Four dispensing chips wait here; an arm slides each in nose first, 1.2 mm up, then sets it down. Datum: housing centre, x right, y rearward; heights from the tower's top.

- Nose centres, headings: (-83.5,-43) -92.8°; (-106,-26.5) -109.6°; (-123.5,-2) -126.7°; (-128,30) -141.8°.
- Chip: flange 19 wide, 1.5 thick, resting at 5.4. Below it: nozzle, 2.2 thick, 2.5 long, 7 behind centre; ring, 7 across, 0.8 high, 20 behind. A magnet sits in the nose.
- Tower: M4 (-99,-24.7), (-92.5,-10.1); 3 mm dowels (-89,-29), (-101.5,1).
- Guide walls above: M2 (-94.5,-31), (-114,-13.5), (-124,17).
- Tube holder below, 3 N: M4 (-112.2,-27.5), (-133.8,32.5).
- At the first place the arm needs the plate side, beyond 13.1 from the axis 9 behind centre, 10.8 at 16.5, 7.5 at 19.5, 6.5 at 30.

The departing head pulls up with 7 N. Reagent and bleach drip here; 300 a year.

Each chip must slide in raised, drop, and stay when the head leaves. I cut four round-nosed recesses into one aluminium plate, 8.5 mm thick, so their places come from one set-up.

- The recess is 3.1 mm deep: 1.5 for the flange, 1.2 for its raised travel and 0.4 to spare under the guide walls. It is 9.8 mm to each side at the nose, 0.3 more than the flange, and widens towards the mouth.
- A seat 8 mm wide and 1 deep takes the tail's ring and stops the chip from sliding out.
- A slot 5 mm wide lets the nozzle through.
- A bore from below brings a 5 x 2 magnet to within 0.8 mm of the recess, where it draws the nose down through a closed skin.

The first place is cut away on the plate side for the arm. Screws from tower and holder find M4 threads through the plate, and two dowels fix its position. Nickel plating protects it from water and ethanol, but not from bleach, which pits the nickel and then the aluminium under it: bleach drips must be rinsed off with water at once, not left to dry.

CAD program (OpenSCAD, mm):

```openscad
// Left dock floor.

$fn = 96;
eps = 0.01;

DOWEL_SLIP = 3.02;

function polar(centre, radius, angle) =
    [centre[0] + radius * cos(angle), centre[1] + radius * sin(angle)];

function bearing_to(start, end) = atan2(end[1] - start[1], end[0] - start[0]);

// A point given in a frame [x, y, angle].
function local(frame, x, y) = polar(polar(frame, x, frame[2]), y, frame[2] + 90);

SHOULDER = [-15.5, 38];
UPPER = 64;
FORE = 84;

// The direction of the forearm for a place of the wrist.
function linkage(wrist) =
    let (
        reach = norm(wrist - SHOULDER),
        upper = bearing_to(SHOULDER, wrist) - acos((UPPER^2 + reach^2 - FORE^2) / (2 * UPPER * reach)),
        elbow = polar(SHOULDER, UPPER, upper)
    )
    bearing_to(elbow, wrist);

NOZZLE_X = -7;
CATCH_X = -20;
CATCH_SEAT = [8, 1];  // diameter, depth
MAGNET_SEAT_D = 5.2;
MAGNET_SKIN = 0.8;
DOCKS = [for (nose = [[-83.5, -43], [-106, -26.5], [-123.5, -2], [-128, 30]])
    [nose[0], nose[1], linkage(nose)]];
DOCK_R = 13;
DOCK_L = 25;
DOCK_MOUTH = 11.5;
RECESSES = [[0, 9.8], [-50, 10.4]];
FOREARM_ROOM = [[-9, 13.1], [-9, 14], [-30, 14], [-30, 6.5], [-19.5, 7.5], [-16.5, 10.8]];  // cut off the first dock
FLOOR_T = 8.5;
RECESS = 3.1;
CAP_SCREWS = [[-94.5, -31], [-114, -13.5], [-124, 17]];
TOWER_SCREWS = [local(DOCKS[1], -4, 6), local(DOCKS[1], -20, 7.2)];
TOWER_DOWELS = [[-89, -29], [-101.5, 1]];
HOLDER_SCREWS = [for (k = [1, 3]) local(DOCKS[k], 3, -5.5)];

// Rounds the inner corners of a profile.
module blend(inside) {
    offset(r = -inside) offset(delta = inside) children();
}

// Round about the origin, and with these half widths behind it.
module bullet(widths) {
    step = 360 / $fn;
    polygon([
        for (i = [0 : $fn / 2]) polar([0, 0], widths[0][1], -90 + i * step),
        [widths[1][0], widths[1][1]],
        [widths[1][0], -widths[1][1]]
    ]);
}

module bays(widths) {
    for (dock = DOCKS)
        translate([dock[0], dock[1]]) rotate(dock[2]) bullet(widths);
}

module dock_outline() {
    difference() {
        blend(3.5) {
            bays([[0, DOCK_R], [-DOCK_L, DOCK_MOUTH]]);
            for (i = [0 : len(DOCKS) - 2])
                polygon([
                    polar(DOCKS[i], 0, 0),
                    polar(DOCKS[i + 1], 0, 0),
                    local(DOCKS[i + 1], -DOCK_L, DOCK_MOUTH),
                    local(DOCKS[i], -DOCK_L, DOCK_MOUTH)
                ]);
        }
        polygon([for (corner = FOREARM_ROOM) local(DOCKS[0], corner[0], corner[1])]);
    }
}

module through_holes(d, points) {
    for (point = points)
        translate([point[0], point[1], -eps]) cylinder(d = d, h = FLOOR_T + 2 * eps);
}

difference() {
    linear_extrude(FLOOR_T) dock_outline();

    // the chip's flange slides in here, under the guide walls
    // the walls are blunted where they run out between two docks
    translate([0, 0, FLOOR_T - RECESS])
        linear_extrude(RECESS + eps) blend(0.75) bays(RECESSES);

    // ways for the nozzles
    translate([0, 0, -eps])
        linear_extrude(FLOOR_T + 2 * eps)
            for (dock = DOCKS)
                hull()
                    for (x = [NOZZLE_X - 30, NOZZLE_X])
                        translate(local(dock, x, 0)) circle(d = 5);

    for (dock = DOCKS) {
        catch = local(dock, CATCH_X, 0);
        translate([catch[0], catch[1], FLOOR_T - RECESS - CATCH_SEAT[1]])
            cylinder(d = CATCH_SEAT[0], h = CATCH_SEAT[1] + eps);

        // a magnet draws the chip home and down
        translate([dock[0], dock[1], -eps])
            cylinder(d = MAGNET_SEAT_D, h = FLOOR_T - RECESS - MAGNET_SKIN + eps);
    }

    through_holes(4, concat(TOWER_SCREWS, HOLDER_SCREWS));
    through_holes(2, CAP_SCREWS);
    through_holes(DOWEL_SLIP, TOWER_DOWELS);
}
```
